The nose of our toy quadcopter needs an insert that fills a window, holds two lamps and looks like an air grille. Datum: the floor under the aircraft's centre, y forward, z up.

The nose is a drum of 55 mm radius about a vertical axis at y = 4.2. The window runs from z = 30 to 38.6, with upper corners of 4.4 mm radius round the lamps; its sides lean 3° outward going down. The lamps are 3 mm LEDs pointing forward at x = ±11.1, z = 34.2. Their 3.8 mm flanges have their front faces at y = 55.2, and ribs of the upper shell back them.

Below z = 30 the lower shell's wall is 1 mm thick. Behind it is a slot 1.2 mm deep, down to z = 27.7. The upper shell closes from above. There is no room for screws. Expect light bumps from the front. We need 200,000 a year.

The two shells can trap this piece, so it needs no fastener. A tab 22 mm wide and 1 mm thick drops 2.2 mm into the slot behind the lower wall and keeps the piece from tipping forward. The window is a straight opening: it holds the piece sideways and down, and the ribs behind the lamps stop a push from the front.

It is injection moulded in polypropylene, which flows well into thin bars. The plate is 1 mm thick and follows the drum. Twenty slots of 2 × 1 mm leave bars of 0.9 mm between them. The frame and three level bars stand 0.4 mm proud, for looks.

Each lamp sits in a ring 8 mm across. The bore is 2.9 mm, so a 3 mm lamp presses in from behind until its flange meets the ring's rear face. The ring reaches y = 59.7, just ahead of the lamp's dome, and takes a bump first. Slots, bores and rings all run along y, so the mould opens that way without a slide.

The part in CadQuery (millimetres):

```python
"""Nose grille."""

import math
import cadquery as cq

WALL = 1  # the lower shell's wall, and this piece's plate and tab
DRAFT = 1
SHUT_OFF = 3  # the window's sides lean so far, since the halves of the upper shell's mould shut along them
PLAY = 0.1
PRESS = 0.1
SEAM = 30  # the lower shell (hull) meets the upper one (canopy)
NOSE_Y, NOSE_R = 59.2, 55
LAMP_X, LAMP_Z, LAMP_D, LAMP_RING_D, LAMP_FRONT, LAMP_SEAT = 11.1, 34.2, 3, 8, 59.7, 55.2
GRILLE_R, GRILLE_PITCH, GRILLE_HOLE, GRILLE_TAB = 4.3, (2.9, 1.9), (2, 1), (22, 2.2)
GRILLE_Z, GRILLE_FRAME, GRILLE_PROUD = LAMP_Z + 0.2, 0.7, 0.4
SIDES = (1, -1)


def tan(degrees):
    return math.tan(math.radians(degrees))


def nose_drum(t):
    """The round front of the canopy."""
    r = NOSE_R - t
    profile = [(0, SEAM), (r, SEAM), (r - 20 * tan(DRAFT), SEAM + 20), (0, SEAM + 20)]
    return (
        cq.Workplane("XZ", origin=(0, NOSE_Y - NOSE_R, 0))
        .polyline(profile).close()
        .revolve(360, (0, 0), (0, 1))
    )


def grille_window(gap):
    """Its upper corners go round the lamps."""
    r = GRILLE_R + gap
    z0, z1 = SEAM - gap, LAMP_Z + r
    x0, x1 = (LAMP_X + r + (LAMP_Z - z) * tan(SHUT_OFF) for z in (z0, z1))
    return (
        cq.Workplane("XZ", origin=(0, NOSE_Y + 15, 0))
        .polyline([(x0, z0), (x1, z1), (-x1, z1), (-x0, z0)]).close()
        .extrude(20.5)
        .edges("|Y").edges(">Z").fillet(r)
    )


def nose_band(t0, t1, z0, z1):
    """A strip of the nose's curve between two depths."""
    return (
        cq.Workplane("XY", origin=(0, NOSE_Y - NOSE_R, z0))
        .circle(NOSE_R - t0).circle(NOSE_R - t1)
        .extrude(z1 - z0)
    )


r, bore, seat = LAMP_RING_D / 2, (LAMP_D - PRESS) / 2, LAMP_SEAT - LAMP_FRONT
grille = nose_band(0.05, 0.05 + WALL, SEAM - 1, SEAM + 10).intersect(grille_window(0))

# The frame and the three level bars stand proud
bars = (
    cq.Workplane("XZ", origin=(0, 65, GRILLE_Z))
    .rarray(1, GRILLE_PITCH[1], 1, 3)
    .rect(2 * LAMP_X, GRILLE_PITCH[1] - GRILLE_HOLE[1])
    .extrude(15)
)
proud = (
    nose_band(0.05 - GRILLE_PROUD, 0.05, SEAM - 1, SEAM + 10)
    .intersect(grille_window(0))
    .cut(grille_window(-GRILLE_FRAME).cut(bars))
)
grille = grille.union(proud)

# The tab that drops behind the hull's wall
tab = cq.Workplane("XY", origin=(0, 57.5, 0)).rect(GRILLE_TAB[0], 15).extrude(50)
grille = (
    grille
    .union(nose_band(WALL + PLAY, 2 * WALL + PLAY, SEAM - GRILLE_TAB[1], SEAM + WALL).intersect(tab))
    .union(nose_band(0.5, 1.5, SEAM, SEAM + WALL).intersect(tab))
)

holes = (
    cq.Workplane("XZ", origin=(0, NOSE_Y + 1, GRILLE_Z))
    .rarray(*GRILLE_PITCH, 5, 4)
    .rect(*GRILLE_HOLE)
    .extrude(5)
)
lamp_holes = (
    cq.Workplane("XZ", origin=(0, LAMP_FRONT + 1, LAMP_Z))
    .pushPoints([(s * LAMP_X, 0) for s in SIDES])
    .circle((LAMP_RING_D - 1) / 2)
    .extrude(1 - seat)
)
grille = grille.cut(holes).cut(lamp_holes)

for s in SIDES:
    # Local x is the radius, local y the lamp's axis
    plane = cq.Plane(origin=(s * LAMP_X, LAMP_FRONT, LAMP_Z), xDir=(1, 0, 1), normal=(-1, 0, 1))
    bezel = (
        cq.Workplane(plane)
        .moveTo(bore, seat)
        .lineTo(2.5, seat)
        .lineTo(2.55, -2.9)
        .lineTo(r, -2.9)
        .lineTo(r, -0.3)
        .tangentArcPoint((-0.3, 0.3))
        .lineTo(r - 0.8, 0)
        .lineTo(r - 1.2, -1.6)
        .lineTo(2.4, -1.6)
        .lineTo(2.3, -0.4)
        .lineTo(bore, -0.4)
        .close()
        .revolve(360, (0, 0), (0, 1))
    )
    grille = grille.union(bezel.intersect(nose_drum(-1.8)))

result = grille
```
